- Closes the end of a robot's hollow forearm, between the two cheeks that carry the wrist, against coolant.
- Datum: where the forearm's axis meets the flat end face; y across, z up. The cheeks stand at y = ±44, with R3 in the corners.
- Opening to close: 74 mm wide, 66 mm high, narrowing to 50 mm high at y = 0.
- M3 threads in the face at (±22, ±38.5). They run right through its 6 mm wall into the hollow, and a locking patch on the screws seals them.
- The wrist's stops also rest here: two rubber pads, 28 mm wide, 14 mm high and 5 mm thick, centred at (0, ±34).
- At full bend, the wrist's round nose, 83 mm across, touches a pad with its edge 8 mm from the face. It pushes with up to 23 N m at a 34 mm lever.
- 500 a year; the surface stays bare to coolant at 5 to 40 °C.

The nose touches 8 mm from the face and the pad takes 5 mm, so the plate's floor is 3 mm thick. The push is 23 / 0.034 = 680 N. The casting lies behind nearly all of each pad, so the thin floor mostly passes the force on.

The plate is 85 mm wide, which leaves 1.5 mm to each cheek, and 84 mm high, which covers the opening and the screws. Its side edges turn up to 16 mm. The hollow between them has R17 corners and leaves the round nose its room. A flat 16 mm block would be hit before full bend.

This section is the same all along, so it is sawn from a 6063 extrusion, drilled for four M3 screws and anodised against coolant. Chamfers of 2 mm along the back edges clear the R3 in the corners. The plate is bedded in flange sealant, so it needs no groove.

The model, in build123d:

```python
"""Crotch plate. The origin is the brief's datum, but here x runs across, y out of the end face and z along the height."""

import math
from typing import NamedTuple
from build123d import *

PITCH = {3: 0.5, 4: 0.7, 5: 0.8, 6: 1, 8: 1.25}
CLEAR = {3: 3.4, 4: 4.5, 5: 5.5, 6: 6.6, 8: 9, 10: 11}
SHOULDERED = "shouldered"  # a screw with a plain shoulder, 1 mm thicker than its thread and as long as its grip
UP = (Align.CENTER, Align.CENTER, Align.MIN)
CUT = Mode.SUBTRACT


def facing(origin, z, x):
    return Location(Plane(origin, x_dir=x, z_dir=z))


def ahead(x, z=0):
    return facing((x, 0, z), (1, 0, 0), (0, 1, 0))


def corners(x, y):
    return [(x, -y), (x, y), (-x, y), (-x, -y)]


def turned(profile, place=Location()):
    """A solid of revolution from (radius, z) points."""
    return Solid.revolve(Face(Wire.make_polygon([(r, 0, z) for r, z in profile])), 360, Axis.Z).moved(place)


def rod(place, diameter, low, high, taper=0):
    return turned([(0, low), (diameter / 2, low), (diameter / 2 - taper * (high - low), high), (0, high)], place)


class Bolts(NamedTuple):
    """Screws in a pattern; place lies on the joint face and looks toward the heads."""
    place: Location
    points: list
    m: int
    length: float
    grip: float
    through: float = 0  # wall of a thread that runs right through
    kind: str = "ISO4762"
    washer: float = 0  # its share of the grip

    @property
    def hole(self):
        return CLEAR[self.m + (self.kind == SHOULDERED)]

    @property
    def thread(self):
        return math.ceil(self.through + 2 * PITCH[self.m] if self.through else self.length - self.grip + 1.5 * PITCH[self.m])

    @property
    def drilled(self):
        return self.thread + math.ceil(2 * PITCH[self.m])

    def spots(self, z=0):
        return [self.place * Pos(x, y, z) for x, y in self.points]

    def heads(self, link=Location()):
        return [link * spot for spot in self.spots(self.grip)]

    def seats(self, link=Location()):
        return [link * spot for spot in self.spots(self.grip - self.washer)]

    def moved(self, place):
        return self._replace(place=place * self.place)

    def tapped(self):
        r, core = self.m / 2, (self.m - PITCH[self.m]) / 2
        profile = [(0, 0.5), (r, 0.5), (r, -self.thread), (core, -self.thread), (core, -self.drilled), (0, -self.drilled - 0.36 * core)]
        return [turned(profile, spot) for spot in self.spots()]

    def clear(self):
        return [rod(spot, self.hole, -1, self.grip + 1) for spot in self.spots()]

    def threads(self):
        return [{"male": False, "d": self.m, "pitch": PITCH[self.m], "from": list(a.position), "to": list(b.position)}
                for a, b in zip(self.spots(), self.spots(-self.through or -self.thread))]


HAND_CROTCH = 422
CROTCH_SIZE = (85, 84, 16)
CROTCH_T = 3
CROTCH_R = 17
CROTCH_BOLTS = Bolts(ahead(HAND_CROTCH), corners(22, 38.5), 3, 8, CROTCH_T, 6)
CROTCH_HOLES = CROTCH_BOLTS._replace(place=Rot(-90, 0, 0))  # in the lid, which is drawn along its z


def crotch_profile():
    """The lid's extruded section."""
    width, _, horns = CROTCH_SIZE
    with BuildSketch() as profile:
        Rectangle(width, horns, align=UP[1:])
        chamfer(profile.vertices().group_by(Axis.Y)[0], 2)
        with Locations((0, CROTCH_T)):
            RectangleRounded(width - 2, 3 * CROTCH_R, CROTCH_R, align=UP[1:], mode=CUT)
    return profile.sketch


with BuildPart() as plate:
    extrude(crotch_profile(), CROTCH_SIZE[1] / 2, both=True)
    add(CROTCH_HOLES.clear(), mode=CUT)

result = plate.part
```
